- Condensed solvent collects under a cooling loop in a glass reflux condenser. This part makes it fall from one place, as drops that a user can count.
- Neighbour: the underside of the loop, a borosilicate glass tube of 7 mm outside diameter, level at that point and bent to a 10.5 mm centreline radius, in a plane that leans 33° from upright. The part is fused to it and hangs straight down.
- The spot lies 3 mm off the condenser's axis. Below it is a round neck of 22.8 mm bore, which the drops must not touch.
- It carries only its own weight and the drop.
- Ethanol, acetone and acids other than hydrofluoric and hot phosphoric, up to 200 °C.
- 2,000 a year, with no money for moulds.

A bare loop lets liquid hang along its underside and fall from changing places. A small solid point gives it one way down.

The nib is 7 mm long. It narrows to a neck of 2.6 mm and ends in a rounded drop of 3.8 mm, where the liquid gathers before it falls. Standing 3 mm off the axis, it keeps more than 6 mm to the neck's wall.

The root flares to 4.6 mm and is pressed hollow to the curve of the 7 mm tube, so the seam closes all round and has no thin edge. The nib is drawn in the flame from 4 mm rod of borosilicate glass 3.3, the same glass as the loop. It needs no mould, and being solid it adds no path for the water inside.

CAD program (CadQuery, mm):

```python
"""Drip nib."""

from math import cos, radians, sin
import cadquery as cq

TUBE_D = 7
BEND_R = 1.5 * TUBE_D  # the tightest bend
KNEE_ANGLE, KNEE_TILT, LOOP_TURN = 85, 45, 35  # the bends into the loop; they lean its plane 33° from upright
NIB_L, NIB_ROOT_D, NIB_NECK_D, NIB_DROP_D = 7, 4.6, 2.6, 3.8
NIB = [(0, -NIB_L), (NIB_DROP_D / 2, -NIB_L, 1.7), (NIB_DROP_D / 2, -NIB_L + 2.3, 1.5), (NIB_NECK_D / 2, -NIB_L / 2, 2),
       (NIB_NECK_D / 2, -1.2, 2), (NIB_ROOT_D / 2, 0.4)]


def turned(points):
    """A closed profile, turned about Z."""
    sketch = cq.Sketch().polygon([p[:2] for p in [*points, points[0]]])
    for r, z, rounding in (p for p in points if len(p) == 3):
        sketch = sketch.vertices(cq.selectors.NearestToPointSelector((r, z, 0))).fillet(rounding).reset()
    return cq.Workplane("XZ").placeSketch(sketch).revolve(360, (0, 0, 0), (0, 1, 0))


def loop_normal():
    """The normal of the plane in which the bottom bend's loop lies."""
    knee, tilt, turn = radians(KNEE_ANGLE), radians(KNEE_TILT), radians(LOOP_TURN)
    start = cq.Vector(1, 0, 0)
    toward = cq.Vector(0, -cos(tilt), -sin(tilt))
    heading = start * cos(knee) + toward * sin(knee)
    hinge = start.cross(toward)
    return hinge * cos(turn) + heading.cross(hinge) * sin(turn)


def make_bottom_bend():
    """The outer half of the loop's tube, as a full ring with its lowest point at the origin."""
    normal = loop_normal()
    up = (cq.Vector(0, 0, 1) - normal * normal.z).normalized()
    centre = up * BEND_R + cq.Vector(0, 0, TUBE_D / 2)
    return (
        cq.Workplane(cq.Plane(origin=centre, xDir=up, normal=up.cross(normal)))
        .moveTo(BEND_R, -TUBE_D / 2)
        .threePointArc((BEND_R + TUBE_D / 2, 0), (BEND_R, TUBE_D / 2))
        .close()
        .revolve(360, (0, 0, 0), (0, 1, 0))
    )


nib = turned([*NIB, (NIB_ROOT_D / 2, TUBE_D / 4), (0, TUBE_D / 4)])
result = nib.cut(make_bottom_bend())  # its root sits on the bend
```
